Design the piece that carries a rear wheel drive out from the side of the mower's tub. Distances are from the tub's outer face, along the wheel's axis.

At 0, the tub's side is a 4.76 mm plate with six 6.6 mm holes on a 95 circle. At 94 sits the drive's end cap, 104 across, with a spigot 82 across and 2 high that points to the tub. Six M5 screws on a 95 circle clamp the drive from the tub's side; their heads are 8.5 across.

A brake of 62 diameter stands 32 from the cap towards the tub. Beside it a 7 mm cable runs at radius 35. Both need cover from mud and wet grass.

At the tyre, 168 out and 140 below the axis, act 800 N upward and 640 N sideways. Yearly need: 600.

A tube with a flange at each end carries the wheel and encloses brake and cable at once. It is turned from heavy 6061-T6 tube and anodised. A welded tube would need its faces turned afterwards anyway.

The cable reaches out to 38.5 mm from the axis, so the bore is 78 mm. The M5 heads must fit behind the outer flange: at radius 47.5 they reach in to 43.25 mm, so the waist between the flanges is 85 mm across. That leaves a wall of 3.5 mm. At the foot of the waist the loads give 800 × 0.156 + 640 × 0.14 = 214 N·m, or 12 N/mm², so space sets the wall and not strength.

The outer flange is 8 mm thick with six 5.5 mm holes, and a recess 2.5 mm deep centres the end cap. The inner flange is 12 mm thick, so that M6 screws from inside the tub find almost two diameters of thread.

The model, in OpenSCAD:

```openscad
// Axle tube. z runs outward along the wheel's axis; the tub's outer face lies at z = -167, the end cap's at z = -73.

$fn = 192;
eps = 0.01;

CAN_D = 104;
CAN_PCD = 95;
CAP_BACK = -73;
CAP_OUT = -75;
CAP_PILOT = 82;
BRAKE_ROOM = 78;
REAR_SEAT = 377;
TUB_X = 210;
AXLE_FLANGE = 8;

TUBE_R = 42.5;
FOOT_FLANGE = 12;
FOOT_Z = TUB_X - REAR_SEAT;
CHAMFER = 0.5;

FOOT_HOLE_D = 6;
FOOT_HOLE_DEPTH = 14;
HEAD_HOLE_D = 5.5;
HEAD_HOLE_DEPTH = 9;

AXLE_PROFILE = [
    [CAP_PILOT / 2, CAP_BACK - CHAMFER],
    [CAP_PILOT / 2 + CHAMFER, CAP_BACK],
    [CAN_D / 2 - CHAMFER, CAP_BACK],
    [CAN_D / 2, CAP_BACK - CHAMFER],
    [CAN_D / 2, CAP_BACK - AXLE_FLANGE],
    [TUBE_R, CAP_BACK - AXLE_FLANGE],
    [TUBE_R, FOOT_Z + FOOT_FLANGE],
    [CAN_D / 2 + 2, FOOT_Z + FOOT_FLANGE],
    [CAN_D / 2 + 2, FOOT_Z + CHAMFER],
    [CAN_D / 2 + 2 - CHAMFER, FOOT_Z],
    [BRAKE_ROOM / 2 + CHAMFER, FOOT_Z],
    [BRAKE_ROOM / 2, FOOT_Z + CHAMFER],
    [BRAKE_ROOM / 2, CAP_OUT - 0.5],
    [CAP_PILOT / 2, CAP_OUT - 0.5]
];

// Children evenly round a circle of diameter d.
module ring(d, count, z = 0) {
    for (k = [0 : count - 1])
        rotate([0, 0, 360 * k / count])
            translate([d / 2, 0, z])
                children();
}

difference() {
    rotate_extrude()
        polygon(AXLE_PROFILE);

    // Tapped holes in the foot
    ring(CAN_PCD, 6, FOOT_Z - eps)
        cylinder(d = FOOT_HOLE_D, h = FOOT_HOLE_DEPTH + eps);

    // Clearance holes in the head
    ring(CAN_PCD, 6, CAP_BACK - HEAD_HOLE_DEPTH)
        cylinder(d = HEAD_HOLE_D, h = HEAD_HOLE_DEPTH + eps);
}
```
